Anyone near a robotic mower must be able to stop it with a slap of the hand, wherever it lands on the button. Measured from the hinge line, the window for it runs from 25.6 to 69.2 mm behind and 54.4 mm to each side. Open cradles for 5 mm pins are centred 56 mm to each side. The surround that holds the window is screwed on over the button: its pads close the cradles, and two pegs under it end 2.5 mm above the line, 72 behind at ±30. Two springs, 10 mm across, 16 long when free and 1.2 N/mm, stand 47 behind at ±36, on seats 4 mm below the line. A sensor looks up through a panel 31 mm below the line, 45 behind; a 6 x 3 mm magnet must come from about 5 to 1 mm above that panel, through a 13.7 mm hole centred 46 behind. The deck around the hole lies 4 mm below the line. Sun and rain reach it. 20,000 a year.

A button 108 mm wide would jam in a straight guide when hit at one end. So it swings on two arms, and a press anywhere lowers the magnet in its middle.

It is an ASA moulding with 2.5 mm walls, 42 x 108 mm, crowned and bevelled at both ends. The arms are 2.5 mm thick, taper from 11.5 mm deep at the button to about 6 mm at their ends, and carry the pins. Crossed ribs under the top resist twisting.

A cross-shaped plunger holds the magnet 26 mm below the hinge line. Its rib lands on the deck after 4 mm, a swing of 4.8°, and leaves 1 mm above the panel. Two lugs at the rear stop it on the way up.

The springs are fitted at 13 mm, so the force at the middle goes from 2 x 3 x 1.2 = 7 N to about 17 N. At the front edge, nearer the hinge, it reaches 30 N.

The model, in FreeCAD:

```python
"""Stop button. It swings on two arms, so that a press anywhere on it lowers the magnet in its middle.

The hinge line runs along y at x = -148, z = 247; behind it is +x, and z points up.
"""

import math
import FreeCAD as App
import Part
from FreeCAD import Vector

THIN = 2.5
DRAFT = 1.0
RIB_DRAFT, PIN_DRAFT = 0.6, 0.7
SLIP = 0.14
STOP_X, STOP_LONG, STOP_HALF, STOP_TOP, STOP_CROWN_R, STOP_SKIRT_Z = -101, 42, 54, 267, 330, 247
STOP_BEVEL = (45, 258.5)  # at each end: the y where it leaves the crown, the z where it meets the side
STOP_HINGE, STOP_PIN, STOP_ARM = (-148, STOP_SKIRT_Z), (5, 4), (THIN, 9)  # the pins' diameter and length; the arms' thickness, and their depth below the hinge line at the button
STOP_SPRING_Y, STOP_SPIGOT_D, STOP_SEAT_Z, STOP_SPRING_TOP, STOP_TRAVEL = 36, 7.8, 243, 256, 4
STOP_LUG = (30, 5)
PLUNGER_D = 10.5
PLUNGER_RIB = 2.6
STOP_MAGNET_Z = 221
MAGNET_D, MAGNET_H = 6, 3


def slope(degrees):
    return math.tan(math.radians(degrees))


def twins(shape):
    return [shape, shape.mirror(Vector(0, 0, 0), Vector(0, 1, 0))]


def peg(x, y, z0, z1, d, draft=RIB_DRAFT):
    """A round of diameter d at z0 that narrows toward z1; it widens with a negative draft."""
    base, way, height = Vector(x, y, z0), Vector(0, 0, z1 - z0), abs(z1 - z0)
    if draft:
        shape = Part.makeCone(d / 2, d / 2 - height * slope(draft), height, base, way)
    else:
        shape = Part.makeCylinder(d / 2, height, base, way)
    # The seam goes between the crossed ribs
    shape.rotate(base, Vector(0, 0, 1), 45)
    return shape


def rib(a, b, z0, z1, thick=1.8, draft=RIB_DRAFT):
    """An upright rib from a to b in plan, thinning toward z1."""
    way = Vector(b[0] - a[0], b[1] - a[1], 0)
    height = abs(z1 - z0)
    inset = height * slope(draft)
    shape = Part.makeWedge(0, 0, -thick / 2, inset - thick / 2, inset,
                           way.Length, height, thick / 2, thick / 2 - inset, way.Length - inset)
    upright = App.Rotation(Vector(1, 0, 0), 90 if z1 > z0 else -90)
    heading = App.Rotation(Vector(0, 0, 1), math.degrees(math.atan2(way.y, way.x)))
    shape.Placement = App.Placement(Vector(a[0], a[1], z0), heading * upright)
    return shape


def cross(x, y, z0, z1, d, thick=2.2):
    """Two ribs that cross in a round, thinning toward z1."""
    ribs = rib((x - d, y), (x + d, y), z0, z1, thick).fuse(rib((x, y - d), (x, y + d), z0, z1, thick))
    return ribs.removeSplitter().common(peg(x, y, z0, z1, d, PIN_DRAFT))


def hinge_pin(hinge, y0, y1, d):
    return Part.makeCylinder(d / 2, y1 - y0, Vector(hinge[0], y0, hinge[1]), Vector(0, 1, 0))


def stop_plan(grow, z):
    """The button's outline at z, moved outward by grow."""
    radius = 4
    dx, dy = STOP_LONG / 2 - radius, STOP_HALF - radius
    arcs = [Part.makeCircle(radius + grow, Vector(STOP_X + sx * dx, sy * dy, z), Vector(0, 0, 1), start, start + 90)
            for sx, sy, start in ((-1, -1, 180), (1, -1, 270), (1, 1, 0), (-1, 1, 90))]
    edges = []
    for arc, following in zip(arcs, arcs[1:] + arcs[:1]):
        edges += [arc, Part.makeLine(arc.Vertexes[-1].Point, following.Vertexes[0].Point)]
    return Part.Wire(edges)


def stop_crown(wall):
    crown = Part.makeCylinder(STOP_CROWN_R - wall, 80)
    crown.Placement = App.Placement(Vector(STOP_X - 40, 0, STOP_TOP - STOP_CROWN_R), App.Rotation(Vector(0, 1, 0), 90))
    return crown


def stop_body(wall):
    y, z = STOP_BEVEL
    z0, z1 = STOP_SKIRT_Z - wall, 275
    crown = STOP_TOP - STOP_CROWN_R + math.sqrt(STOP_CROWN_R ** 2 - y ** 2)
    tilt = math.degrees(math.atan2(z - crown, STOP_HALF - y))
    body = Part.makeLoft([stop_plan(-wall, z0), stop_plan(-wall - (z1 - z0) * slope(2), z1)], True, True)
    body = body.common(stop_crown(wall))
    for side in (-1, 1):
        bevel = Part.makeBox(80, 60, 30, Vector(0, -30, -wall))
        # The box's own corner offset is kept under the tilt
        bevel.Placement = App.Placement(Vector(STOP_X - 40, side * y, crown),
                                        App.Rotation(Vector(1, 0, 0), side * tilt))
        body = body.cut(bevel)
    return body


(x, z), (d, long), (thick, deep) = STOP_HINGE, STOP_PIN, STOP_ARM
front, back, y = STOP_X - STOP_LONG / 2, STOP_X + STOP_LONG / 2, STOP_HALF - thick / 2
# The magnet's plunger with its stop rib, two spring seats, crossed ribs against twisting, the arms with their pins and two lugs
inside = [cross(STOP_X, 0, STOP_TOP, STOP_MAGNET_Z, PLUNGER_D, PLUNGER_RIB),
          rib((STOP_X, -9.5), (STOP_X, 9.5), STOP_TOP, STOP_SEAT_Z + STOP_TRAVEL, PLUNGER_RIB)]
inside += [rib((front + 2, side * (2 - STOP_HALF)), (back - 2, side * (STOP_HALF - 2)), STOP_TOP, STOP_SKIRT_Z + 2)
           for side in (-1, 1)]
inside += [cross(STOP_X, side * STOP_SPRING_Y, STOP_TOP, end, size, 2.4)
           for side in (-1, 1) for end, size in ((STOP_SPRING_TOP - 3.5, STOP_SPIGOT_D), (STOP_SPRING_TOP, 13))]
profile = [(x - 4, z + 4), (x - 4, z - 3), (front, z - deep), (back - 8, z), (front + 6, z), (front + 6, z + 4), (x - 4, z + 4)]
side_view = Part.Face(Part.makePolygon([Vector(px, 0, pz) for px, pz in profile])).extrude(Vector(0, 60, 0))
arm = rib((x - 3, y), (back, y), z, z - deep - 1, thick).fuse(rib((x - 3, y), (front + 5, y), z, z + d / 2, thick))
arm = arm.common(side_view).removeSplitter()
lugs = [rib((back - 1, side * STOP_LUG[0]), (back + STOP_LUG[1], side * STOP_LUG[0]), STOP_SKIRT_Z, STOP_SKIRT_Z + THIN, 8, DRAFT)
        for side in (-1, 1)]

button = stop_body(0)
button = button.makeFillet(1.5, [edge for edge in button.Edges if edge.BoundBox.ZMin > STOP_SKIRT_Z + 1])
button = button.cut(stop_body(THIN))
room = stop_body(1).fuse(Part.makeBox(back - front - 8, 30, STOP_SKIRT_Z - STOP_MAGNET_Z, Vector(front + 4, -15, STOP_MAGNET_Z)))
button = button.multiFuse([shape.common(room) for shape in inside]).removeSplitter()
button = button.multiFuse([*twins(arm), *twins(hinge_pin(STOP_HINGE, y, STOP_HALF + long, d - 0.02)), *lugs]).removeSplitter()
button = button.cut(peg(STOP_X, 0, STOP_MAGNET_Z, STOP_MAGNET_Z + MAGNET_H, MAGNET_D + SLIP, 0))

result = button
Part.show(result)
```
